The tube of a clamp cylinder holds a piston with 50 mm seals and at least 520 mm of travel, at 160 bar in work and up to 250 bar when trapped oil warms up. From its open mouth, a gland screws in with an M54x1.5 thread 16 mm long, seals at 28 mm and ends at 52 mm, with a slim nose beyond 34 mm; the piston is 40 mm long, and a base with a 49.7 mm spigot, 5 mm long, is welded to the far end. An oil port for a 9.8 mm spigot must serve the gland's side even with the piston against the gland, a sliding part passes 35.5 mm from the axis, and 400 tubes are needed a year.

The length adds up: 52 mm of gland, 40 of piston, 5 of spigot and 523 of travel make 620 mm.

Honed S355 tube of 50 x 60 mm passes the sliding part with 5.5 mm to spare and welds well to the base. The thread leaves a 3 mm wall, which the gland loads to at most 25 x 1,963 / 537 = 91 MPa at 250 bar, taking the whole bore's area.

The port is 46 mm from the mouth, beside the gland's nose, so the piston can't cover it. Around it the bore is relieved to 52 mm over 12 mm, with ramps on both sides. Without this, the piston's seal would be cut on the port's edge during assembly. The wall there is 4 mm, and at 250 bar it sees 25 x 52 / (2 x 4) = 163 MPa.

A cone behind the thread leads the gland's O-ring into the bore.

The part in OpenSCAD (millimetres):

```openscad
// Barrel.

$fn = 96;

BARREL_D = 60;
BARREL_L = 620;
BORE = 50; // honed tube
// M54x1.5
MOUTH_D = 54;
MOUTH_PITCH = 1.5;
MOUTH_L = 19;
MOUTH_LEAD = 3;
PORT_AT = 46; // from the barrel's mouth
PORT_HOLE = 10;
// the piston's seal passes the port without touching its edge
PORT_RELIEF_D = 52;
PORT_RELIEF_W = 12;
PORT_RAMP = 2.5;

// A half section of (diameter, z) corners, revolved about z.
module turned(outline) {
    rotate_extrude()
        polygon([for (p = outline) [p[0] / 2, p[1]]]);
}

MOUTH = [
    [MOUTH_D + 1, 0],
    [MOUTH_D, -0.5],
    [MOUTH_D, -MOUTH_L],
    [MOUTH_D - MOUTH_PITCH, -MOUTH_L],
    [BORE, -MOUTH_L - MOUTH_LEAD]
];
PORT_RELIEF = [
    [BORE, PORT_RELIEF_W / 2 + PORT_RAMP - PORT_AT],
    [PORT_RELIEF_D, PORT_RELIEF_W / 2 - PORT_AT],
    [PORT_RELIEF_D, -PORT_RELIEF_W / 2 - PORT_AT],
    [BORE, -PORT_RELIEF_W / 2 - PORT_RAMP - PORT_AT]
];

module barrel() {
    turned(concat(
        [[BARREL_D, 0]],
        MOUTH,
        PORT_RELIEF,
        [[BORE, -BARREL_L], [BARREL_D, -BARREL_L]]
    ));
}

// the port goes through the +y wall only
module port() {
    translate([0, 0, -PORT_AT])
        rotate([-90, 0, 0])
            cylinder(d = PORT_HOLE, h = BARREL_D);
}

difference() {
    barrel();
    port();
}
```
